Safety light curtains stand in slotted aluminium columns, and each column end needs a closure that also steadies the curtain. The column is 58 x 60 mm outside with 3 mm walls and 8 mm corners; its slot is in a 60 mm face. Measured from the face opposite the slot, the curtain's 38 x 29 mm body is centred at 33 mm, and ends 5 mm inside the column at top and bottom: it is 1920 mm long, the column 1930 mm. A round connector 20 mm in diameter may stand out of it. An M3 screw comes through a tapped hole in one side wall, 29 mm from the same face and 10 mm from the column's end. Columns come in both hands, and one part should fit top and bottom of each. 160 are needed a year, in a dry hall.

The shape has a plug, a pocket and a cross hole, and 160 a year do not repay a mould, so it is sintered in PA12. Printing also needs no draft.

A 10 mm head covers the column's full 58 x 60 mm section, with its top edges chamfered 3 mm. Below it a plug of 51.4 x 53.4 mm goes 20 mm into the column, with 0.3 mm of play on each side to allow for the print's tolerance.

In the plug is a pocket 17 mm deep with 0.2 mm around the curtain's body. It takes in the body's end, so the cap locates the curtain sideways. Lengthwise a 15 mm pocket would leave no play: the two caps' floors would be 1920 mm apart, just the body's length. With 1.2 mm of tolerance on the column and as much on the body, a cap could then stand 2.4 mm off its seat, and the M3 screw, with 0.2 mm of play each way, would miss its hole. So the floor is 3 mm inside the column, and the floors are 1924 mm apart. The curtain stands on the lower cap, 2 mm below its middle place, with 4 mm of play over it; 1.6 mm of that is left at the worst tolerances. A 20.5 mm hole lets the connector through.

The M3 screw's tip enters a 3.4 mm hole in the plug and pins the cap. There is such a hole on both sides, so the same cap suits either hand and either end.

The model, in OpenSCAD:

```openscad
// Column cap. Plugs a column's end, on z = 0, and holds the end of the sensor.

$fn = 96;
eps = 0.01;

CLEAR_3 = 3.4;  // ISO 273 clearance hole

COLUMN = [58, 60];
COLUMN_WALL = 3;
COLUMN_R = 8;
COLUMN_CAP_H = 10;
CAP_PLUG = 20;
STICK = [38, 29];

w = COLUMN[0];
h = COLUMN[1];
t = COLUMN_WALL;
chamfer = 3;
stick_x = w - t - 3 - STICK[0] / 2;

module rounded_rectangle(x, y, r) {
    offset(r = r)
        square([x - 2 * r, y - 2 * r], center = true);
}

module cap() {
    translate([w / 2, 0, 0])
        hull() {
            linear_extrude(COLUMN_CAP_H - chamfer)
                rounded_rectangle(w, h, COLUMN_R);
            linear_extrude(COLUMN_CAP_H)
                rounded_rectangle(w - 2 * chamfer, h - 2 * chamfer, COLUMN_R - chamfer);
        }
}

module plug() {
    translate([w / 2, 0, -CAP_PLUG])
        linear_extrude(CAP_PLUG + eps)
            rounded_rectangle(w - 2 * t - 0.6, h - 2 * t - 0.6, COLUMN_R);
}

difference() {
    union() {
        cap();
        plug();
    }

    for (s = [-1, 1])
        translate([w / 2, s * h / 2, -CAP_PLUG / 2])
            rotate([s * 90, 0, 0])
                cylinder(d = CLEAR_3, h = 10);

    // 2 past the sensor's end, for tolerances of length
    translate([stick_x - STICK[0] / 2 - 0.2, -STICK[1] / 2 - 0.2, -CAP_PLUG - eps])
        cube([STICK[0] + 0.4, STICK[1] + 0.4, CAP_PLUG - 3 + eps]);

    translate([stick_x, 0, COLUMN_CAP_H - 20])
        cylinder(d = 20.5, h = 20 + eps);
}
```
